In a −80 °C freezer, chamber air must not reach the door's outer magnetic gasket. A second seal, inside that gasket, has to hold it back. Sizes are in mm and centred on the door.
- Fixing place: a groove in the door's inner face, 4.4 wide and 4 deep, on a centre line of 509 × 665 with R19.5 corners.
- Seat: a flat plastic frame, 10.6 from the door's inner face when shut, reaching out to 540 × 706.
- The outer gasket's inner edge measures 543 × 696 up to 7 from the door's inner face, then slopes back by 2.5 a side toward the seat; stay clear of it.
- In the cold the door bows away by an estimated 1.7 at mid-side. Contact must remain.
- Magnets hold the door with only 77 N, so the seal may push back with a small part of that.
- If the free side freezes on, a 200 N pull at the handle loads it with 200 × 563 / 550.5 = 205 N.
- Yearly need: 2,000.

The lip must follow a moving door without pushing it open. Unbent, it stands 13.6 high for a gap of 10.6, so it is pressed back 3 mm. When the door bows by 1.7, 1.3 mm of that is left.

A web of only 0.66 keeps the push low; I estimate 15 N for the whole ring, to be tested. It leans outward by about 33°, so it always folds the same way, and when bent it stays at least 2 mm from the outer gasket. A 1.5 mm bead makes the contact. Frozen to its seat, the free side's web sees 205 / (626 × 0.66) = 0.50 MPa, which is little for silicone.

Silicone stays supple well below 0 °C. The ring is compression moulded in one piece, so it has no corner joints to leak or stiffen; the tool is large but shallow. The foot is slit and barbed, 5.2 across, to spring into the 4.4 groove.

The model, in CadQuery:

```python
"""Inner seal. A thin beaded lip of 50 Shore A on a dart, drawn unbent; about 15 N bend the whole lip back where the dry bead clings to the seat."""

import cadquery as cq

SKIN = 0.61
FRONT = 50
DOOR_T = 40
SEAL_W, SEAL_H, SEAL_R, BEAD, SEAL_WEB, SQUEEZE = 529, 685, 29.5, 1.5, 0.6, 3  # the lip follows the door as it bows in the cold
DART = 4.4
GROOVE = 4
SEAL_DART = 10
BEAD_Z, WEB_FOOT = FRONT + SKIN + SQUEEZE - DOOR_T - BEAD / 2, SEAL_DART - DART / 2 - 0.2


def dart():
    """The seal's barbed foot; it is slit, so that its two legs spring against the groove."""
    half, slit = DART / 2, 0.9
    leg = [(slit, -1), (slit, -GROOVE), (half - 0.3, -GROOVE), (half + 0.4, -2.5), (half + 0.1, -2), (half + 0.2, 0), (half + 0.2, 1)]
    return leg + [(-x, y) for x, y in reversed(leg)] + leg[:1]


path = (
    cq.Workplane("XY")
    .moveTo(SEAL_W / 2, 0)
    .lineTo(SEAL_W / 2, SEAL_H / 2 - SEAL_R)
    .tangentArcPoint((-SEAL_R, SEAL_R))
    .lineTo(SEAL_R - SEAL_W / 2, SEAL_H / 2)
    .tangentArcPoint((-SEAL_R, -SEAL_R))
    .lineTo(-SEAL_W / 2, SEAL_R - SEAL_H / 2)
    .tangentArcPoint((SEAL_R, -SEAL_R))
    .lineTo(SEAL_W / 2 - SEAL_R, -SEAL_H / 2)
    .tangentArcPoint((SEAL_R, SEAL_R))
    .close()
)

profile = (
    cq.Sketch()
    .circle(BEAD / 2)
    .polygon([(0, 0), (-SEAL_WEB, SEAL_WEB / 2), (-WEB_FOOT - 1.3 * SEAL_WEB, 1 - BEAD_Z), (-WEB_FOOT, 1 - BEAD_Z), (0, 0)])
    .push([(-SEAL_DART, -BEAD_Z)])
    .polygon(dart())
    .reset()
    .clean()
)

seal = (
    cq.Workplane("XZ", origin=(SEAL_W / 2, 0, BEAD_Z))
    .placeSketch(profile)
    .sweep(path, transition="transformed")
)

result = seal
```
